We need a ring that seals round a porous steel filter disc and against the nut that closes the filter. It is replaced with the disc.

Take the floor of its steel pocket as zero. The pocket is 5.8 mm H7 and its rim stands at 0.85 mm, with a lead-in opening to 6.0 mm. The disc, 4.0 mm in diameter and 1.0 mm thick, sits on the same floor. It is pressed in from the open side after the ring, and must be held by its edge without being machined.

A flat steel nose, 10.9 mm across with a 4.4 mm bore, comes down on the ring and turns as it tightens. It brings 1.1 to 1.7 kN and should settle about 0.1 mm clear of the pocket's rim. The liquid is water, methanol, acetonitrile or ethanol at up to 420 bar and 4 to 60 °C. Quantity: 10,000 a year, plus spares.

A steel nose turns on this face under load, so the ring is PEEK: it doesn't gall steel and it bears these solvents. It is turned from rod and parted off in one holding, which keeps its two sealing faces parallel.

The ring is 1.0 mm long and stands 0.15 mm above the rim. I estimate 0.04 mm of squeeze, which leaves the nose 0.11 mm clear. The nose bears from its 4.4 mm bore out to the ring's 5.82 mm edge, or 11.4 mm². The clamp therefore gives about 100 to 150 MPa, over twice the liquid's 42 MPa. The pocket confines most of the ring's length.

The outside is 0.02 mm larger than the pocket. The 3.94 mm bore grips the disc with 0.06 mm, or 1.5%. Each press fit has a 0.1 mm chamfer where it starts: on the bore at the open side, and on the outside at the pocket's floor.

The part in OpenSCAD (millimetres):

```openscad
// Seal ring, drawn upside down to the brief: z = 0 is the open side, under the nose, and z = FRIT_L lies on the pocket's floor.

$fn = 96;

POCKET_D = 5.8;
FRIT_D = 4;
FRIT_L = 1;
RING_D = POCKET_D + 0.02;
RING_BORE_D = FRIT_D - 0.06;  // 1.5% tight
RING_CHAMFER = 0.1;

module ring() {
    // Lead-ins, for the frit and into the pocket
    rotate_extrude()
        polygon([
            [RING_BORE_D / 2 + RING_CHAMFER, 0],
            [RING_D / 2, 0],
            [RING_D / 2, FRIT_L - RING_CHAMFER],
            [RING_D / 2 - RING_CHAMFER, FRIT_L],
            [RING_BORE_D / 2, FRIT_L],
            [RING_BORE_D / 2, RING_CHAMFER]
        ]);
}

ring();
```
